Children join the pieces of a construction kit with this bolt, nine to a truck and 900,000 a year. Measured from the face under its head, it clamps stacks of 4.8 to 10.6 mm and must fill a nut 5.5 mm high behind them. One of its places is a blind socket, 18.5 mm deep. The nut has a single turn of trapezoidal thread for a bolt of 8.5 mm diameter, 2.5 mm pitch and 1 mm depth, and it slips at about 400 N. Holes are 9 mm. The head may sit in a round seat of 14.8 mm, under a neighbour 5.75 mm above the seat's floor. It is turned by fingers or by a driver for 5.8 mm square sockets.

Length comes first: 10.6 + 5.5 = 16.1 mm is the least and 18.5 mm the most, so the shank is 18 mm. It is threaded right up to the head, which is more than the thinnest stack of 4.8 mm needs.

ABS is strong enough. A 3.2 mm core runs down the shank from the driver's socket and stops 2 mm short of the tip, which avoids a thick, slow-cooling middle. The 6.5 mm thread root then keeps 25 mm², and 400 N gives 16 MPa, so the nut slips before the bolt breaks.

The head is 14.2 mm across and 5.5 mm high, to fit its seat and the space above. Sixty fine ribs give fingers a hold, and the square socket is 4 mm deep. The mould splits along the thread, with a slide for the head and the gate at the tip. So nothing has to unscrew.

CAD program (build123d, mm):

```python
"""Medium bolt."""

import math
from build123d import *

DRAFT = 0.6
THREAD_D, THREAD_PITCH, THREAD_DEPTH, CREST, TIP_L = 8.5, 2.5, 1, 0.8, 0.5
HEAD_D, HEAD_H, HEAD_R, HEAD_RIBS, RIB_DEPTH = 14.2, 5.5, 1.2, 60, 0.1
SOCKET, SOCKET_DEPTH = 5.8, 4
BOLT_CORE_D = 3.2  # keeps the shank's wall even
MEDIUM = 18
TAN_DRAFT = math.tan(math.radians(DRAFT))


def patch(x0, x1, y0, y1, radius=0):
    with BuildSketch(mode=Mode.PRIVATE) as sketch:
        with Locations(((x0 + x1) / 2, (y0 + y1) / 2)):
            if radius:
                RectangleRounded(abs(x1 - x0), abs(y1 - y0), radius)
            else:
                Rectangle(abs(x1 - x0), abs(y1 - y0))
    return sketch.sketch


def polygon(*corners):
    return Face(Wire.make_polygon([(x, y, 0) for x, y in corners]))


def polar(radius, angle):
    return radius * math.cos(math.radians(angle)), radius * math.sin(math.radians(angle))


def prism(outline, z0, z1, mode=Mode.ADD, draft=0, plane=Plane.XY):
    """The outline, extruded from height z0 to z1 of a plane. With draft it narrows toward z1."""
    way = plane.z_dir * math.copysign(1, z1 - z0)
    faces = [face if face.normal_at().dot(way) > 0 else -face for face in (plane.offset(z0) * outline).faces()]
    return extrude(faces, amount=abs(z1 - z0), dir=way, taper=draft, mode=mode)


def post(d, x, y, z0, z1, mode=Mode.ADD, draft=DRAFT, plane=Plane.XY):
    """A round boss or cored hole, d across at z0, that narrows toward z1."""
    start = Plane(plane.from_local_coords((x, y, z0)), x_dir=plane.x_dir, z_dir=plane.z_dir * math.copysign(1, z1 - z0))
    length = abs(z1 - z0)
    solid = Solid.make_cone(d / 2, d / 2 - length * math.tan(math.radians(draft)), length, start) if draft else Solid.make_cylinder(d / 2, length, start)
    return solid if mode == Mode.PRIVATE else add(solid, mode=mode)


def turned(*corners, mode=Mode.ADD):
    """A profile of (radius, z), revolved about Z."""
    return revolve(Plane.XZ * polygon(*corners), Axis.Z, mode=mode)


def threaded_shank(length):
    """The kit's trapezoidal thread, from z = 0 down. Its crest starts at the x axis, and it ends in a plain tip."""
    wound, crest_r, root_r, half = length - TIP_L, THREAD_D / 2, THREAD_D / 2 - THREAD_DEPTH, 180 * CREST / THREAD_PITCH
    with BuildSketch(Plane.XY.offset(-wound).rotated((0, 0, -360 * wound / THREAD_PITCH)), mode=Mode.PRIVATE) as section:
        with BuildLine():
            ThreePointArc(*[polar(crest_r, side * half) for side in (-1, 0, 1)])
            ThreePointArc(*[polar(root_r, 180 + side * half) for side in (-1, 0, 1)])
            for side in (-1, 1):
                ThreePointArc(polar(crest_r, side * half), polar((crest_r + root_r) / 2, side * 90), polar(root_r, side * (180 - half)))
        make_face()
    add(Solid.extrude_linear_with_rotation(section.sketch.face(), (0, 0, -wound), (0, 0, wound), 360 * wound / THREAD_PITCH))
    post(2 * root_r - 0.2, 0, 0, -wound, -length, draft=20)


length = MEDIUM

plain_r = HEAD_D / 2 - RIB_DEPTH - 0.05
with BuildPart() as part:
    post(2 * plain_r, 0, 0, 0, HEAD_H)
    fillet(part.edges().sort_by(Axis.Z)[-1], HEAD_R)
    ribs = polygon(*[polar(HEAD_D / 2 - RIB_DEPTH * (k % 2), 180 * k / HEAD_RIBS) for k in range(2 * HEAD_RIBS)])
    loft([ribs, Pos(0, 0, HEAD_H - HEAD_R - 0.2) * ribs.scale(0.993)], ruled=True)
    turned((THREAD_D / 2 + 0.1, 0), (HEAD_D, 0), (HEAD_D, 2 * TAN_DRAFT * (HEAD_D - THREAD_D / 2)), mode=Mode.SUBTRACT)  # draft under the head
    threaded_shank(length)
    prism(patch(-SOCKET / 2, SOCKET / 2, -SOCKET / 2, SOCKET / 2, 0.6), HEAD_H, HEAD_H - SOCKET_DEPTH, Mode.SUBTRACT, draft=1)
    post(BOLT_CORE_D, 0, 0, HEAD_H - SOCKET_DEPTH, 2 - length, Mode.SUBTRACT)

result = part.part
```
